A cylinder's piston yoke pushes a carriage through a flat tongue that lies loosely above it. One block at each end of the tongue passes the push on.

Datum: the middle of the yoke's top face.

- Tongue: 43.9 mm wide along the stroke, 9 mm thick, its underside 0.5 mm above the yoke. It must stay free sideways and in height, with about 0.05 mm at each face.
- Yoke top: 33 mm wide. Two M5 threads for each block, 32.5 mm along and 12.5 mm to each side, 9 mm deep. A plastic end cover reaches to 58.5 mm.
- Push: 333 N on the face toward the tongue, reversing at each stroke.
- Height: 12 mm at most. Length: not beyond the end cover.
- 2,000 a year.

The push is small: 333 N over a face 33 mm wide is little more than 1 MPa. 6061 flat bar, milled and anodised, is ample and light.

The working face stands 22 mm from the yoke's middle, which leaves 0.05 mm to the tongue. The block is 9.5 mm high, level with the tongue's top, so the whole side of the tongue bears.

Two M5 screws hold it by friction. At 6 N m each gives about 6 kN, so the pair holds some 1.8 kN at a friction of 0.15. Their plain 5.5 mm holes let the block be set against the tongue with a feeler before tightening. Counterbores 5.5 mm deep sink the heads below the top and leave 4 mm beneath. They are 10 mm across with their centres only 4 mm from the block's sides, so each breaks out through the side in a gap 6 mm wide, where the 8.5 mm head stands 0.25 mm proud. That costs next to no seat, but the gap's edges are sharp and must be broken before anodising.

Beyond 44 mm the top slopes down to 2 mm at the end, 58.5 mm out, so the block also roofs the end cover.

The model, in CadQuery:

```python
"""Drive block."""

import cadquery as cq

LEAD = 0.3  # lead-in at holes, and broken edges
CLEAR = {2.5: 2.9, 3: 3.4, 4: 4.5, 5: 5.5, 6: 6.6}
YOKE_L = 111
YOKE_W = 33
YOKE_TOP = 31
YOKE_HOLES = (65, 25)  # M5
END_COVER_T = 3
CARRIAGE_W = 63
LINK_T = 9
TONGUE_W = 44
LINK_TOP = CARRIAGE_W / 2 + LINK_T
DRIVE_END, DRIVE_FLAT_END, DRIVE_TIP = YOKE_L / 2 + END_COVER_T, 44, 2
DRIVE_H = LINK_TOP - YOKE_TOP
DRIVE_SINK_D = 10
DRIVE_SINK = 5.5

DRIVE_SECTION = [
    (TONGUE_W / 2, 0),
    (DRIVE_END, 0),
    (DRIVE_END, DRIVE_TIP),
    (DRIVE_FLAT_END, DRIVE_H),
    (TONGUE_W / 2 + LEAD, DRIVE_H),
    (TONGUE_W / 2, DRIVE_H - LEAD),
]

block = (
    cq.Workplane("XZ")
    .polyline(DRIVE_SECTION)
    .close()
    .extrude(YOKE_W / 2, both=True)
    .faces(">Z")
    .workplane(origin=(0, 0, DRIVE_H))
    .pushPoints([(YOKE_HOLES[0] / 2, s * YOKE_HOLES[1] / 2) for s in (1, -1)])
    .cboreHole(CLEAR[5], DRIVE_SINK_D, DRIVE_SINK)
)

result = block
```
